- Closes the open outer face at the idler end of a slide, so that fingers and dust stay away from the turning screw and its bearing.
- The face is 57.15 mm high and wider than that. About the screw's axis it has a 38.15 mm recess and four M4 threads, 12 mm deep, on a 47.14 mm square.
- The screw's end stays 18 mm inside the face, so nothing pushes on the cover.
- Fastened with M4 × 12 button-head screws.
- It carries no load beyond handling knocks, in a dry studio.
- It comes off for service.
- 12 a year.

Nothing passes through or presses on this piece, so a flat plate does the job. It is laser-cut from aluminium sheet and drilled; a formed or milled lid would add work for no gain.

The outline is 57.15 mm square, the full height of the face, with 2 mm corners that do not catch hands. It covers the 38.15 mm recess with about 9.5 mm to spare on each side.

At 4.76 mm the plate stays flat when knocked, and an M4 × 12 screw still reaches 7.2 mm into the 12 mm thread. The four holes are 4.5 mm clearance, since the cover needs no exact position.

The model, in build123d:

```python
"""End cover."""

from build123d import *

CLEAR = {2: 2.2, 3: 3.4, 4: 4.5, 5: 5.5, 6: 6.6}


def grid(a, b, x=0, y=0):
    """The corners of an a by b pattern about x, y."""
    return [(x + i * a / 2, y + j * b / 2) for i, j in ((-1, -1), (1, -1), (1, 1), (-1, 1))]


BLOCK_H = 57.15
COVER_T = 4.76
MOTOR_HOLES = grid(47.14, 47.14)
PLATE_R = 2

with BuildPart() as p:
    with BuildSketch():
        RectangleRounded(BLOCK_H, BLOCK_H, PLATE_R)
    extrude(amount=COVER_T)
    with Locations(*MOTOR_HOLES):
        Hole(CLEAR[4] / 2)

result = p.part
```
